Each leg of a toy cat hangs on a hub that turns in the torso's wall and takes its drive from a cross shaft. Four per toy, 400,000 a year.

Measure z outward along the shaft, from the leg's inner face. A cover disc, 1.5 thick, lies on that face, so you start at z = −1.5. The torso's wall runs from z = −4.5 to −6.5, with a 22.3 bore that is split, so it can close round you. The shaft is a steel hexagon, 4 across flats, that ends at z = −4; the leg is pushed on by hand and must not rattle. The gearbox begins at z = −19.

The leg, with +x toward its joint, offers screws of 2.3 at (0, ±6.7), a 3 mm peg at (−6.7, 0) that reaches z = −2.8, and a wire passage at (6.7, 0) for a plug of 3.6 × 3. A forced leg puts 0.55 N m through the hub. The leg must not pull out of the torso.

This piece is bearing, coupling and retainer at once. Acetal suits all three: it slides on the torso's plastic and is tough round a hexagon.

The journal is 22 in the 22.3 bore. A 26 flange sits 0.5 behind the torso's wall, so the closed torso keeps the leg on, and the push fit on the shaft only has to stop rattle. That seat is 3.96 across flats for a 4 shaft and 7.5 long, with a slightly wider, tapered way in that guides the shaft. The boss round it is 7.6 across, which leaves 1.5 of wall at the hexagon's corners.

At 6.7 radius, 0.55 N m is 82 N, shared by peg and two screws. They pass a 1.5 floor, and the space round the boss is hollow, so that walls stay even and the screw heads have room. A 4.4 × 6 slot passes the plug. The mould parts at the flange and needs no slides.

The model, in build123d:

```python
"""Leg hub."""

import math
from build123d import *

WALL = 2.0
THIN_WALL = 1.5
DRAFT, RIB_DRAFT = 1.0, 0.6
PINCH = 0.04
CLEAR = 2.6
FLANK = 33.5
LEG_SEAM = 48
UPPER_INSIDE = -10
HUB_JOURNAL, HUB_FLANGE, HUB_REACH, HUB_CIRCLE, HUB_PEG = 22, 26, 15, 6.7, 3
WIRE_WAY = (4.4, 6)  # passes a JST ZH plug of two poles
SHAFT = 4
SHAFT_SEAT = 7.5


def polar(radius, angle, about=(0, 0)):
    return about[0] + radius * math.cos(math.radians(angle)), about[1] + radius * math.sin(math.radians(angle))


FAR = 50  # beyond any wall


def stud(at, d, tip, root, draft=DRAFT):
    """A round boss or hole: d at z = tip, growing by the draft toward z = root."""
    plane, long = Plane((*at, tip), x_dir=(1, 0, 0), z_dir=(0, 0, root - tip)), abs(root - tip)
    return Solid.make_cone(d / 2, d / 2 + long * math.tan(math.radians(draft)), long, plane) if draft else Solid.make_cylinder(d / 2, long, plane)


def hole(at, d, start, end):
    return stud(at, d, start, end, 0)


def rounded(at, size, radius, tip, root, draft=DRAFT):
    """A rounded rectangle or slot at z = tip, growing by the draft toward z = root."""
    with BuildPart() as shape:
        with BuildSketch(Plane((*at, tip), x_dir=(1, 0, 0), z_dir=(0, 0, root - tip))):
            RectangleRounded(*size, min(radius, min(size) / 2 - 0.2))
        extrude(amount=abs(root - tip), taper=-draft)
    return shape.part.solid()


def hexagon(flats, tip, root, draft=0):
    """So wide across its flats at z = tip, growing by the draft toward z = root."""
    flats += 2 * abs(root - tip) * math.tan(math.radians(draft))
    plane = Plane((0, 0, root), x_dir=(1, 0, 0), z_dir=(0, 0, tip - root))
    face = plane * Face(Wire.make_polygon([polar(flats / math.sqrt(3), 60 * k) for k in range(6)]))
    return Solid.extrude_taper(face, (0, 0, tip - root), draft) if draft else Solid.extrude(face, (0, 0, tip - root))


def shaft_seat(fit, end, mouth):
    """A straight seat on the cross shaft, with a drafted way in from below."""
    return [hexagon(SHAFT + fit, end - SHAFT_SEAT, end), hexagon(SHAFT + fit + 0.06, end - SHAFT_SEAT, mouth - 1, RIB_DRAFT), stud((0, 0), SHAFT - 0.2, mouth + 0.6, mouth - 0.05, 45)]


def cut(*shapes):
    add(shapes, mode=Mode.SUBTRACT)


def wire_way(z0, z1):
    return rounded((0, 0), WIRE_WAY, 1, z0, z1, 0)


def root_holes():
    """Through disc and hub, with +x toward the elbow."""
    return [Pos(HUB_CIRCLE, 0) * wire_way(-3.5, 1), hole((-HUB_CIRCLE, 0), HUB_PEG + 0.1, -3.5, 1), *(hole((0, side * HUB_CIRCLE), CLEAR, -3.5, 1) for side in (1, -1))]


HUB_FLANGE_AT = FLANK - WALL - 0.5 - LEG_SEAM - UPPER_INSIDE

with BuildPart() as hub:
    add([hole((0, 0), HUB_JOURNAL, -THIN_WALL, HUB_FLANGE_AT), hole((0, 0), HUB_FLANGE, HUB_FLANGE_AT, HUB_FLANGE_AT - THIN_WALL)])
    chamfer(edges().sort_by(Axis.Z)[-1], 0.3)
    cut(stud((0, 0), HUB_JOURNAL - 2 * THIN_WALL, -2 * THIN_WALL, -FAR))
    add(stud((0, 0), 7.6, -HUB_REACH, -2 * THIN_WALL))
    cut(*shaft_seat(-PINCH, -2 * THIN_WALL - 0.5, -HUB_REACH), *root_holes())

result = hub.part
```
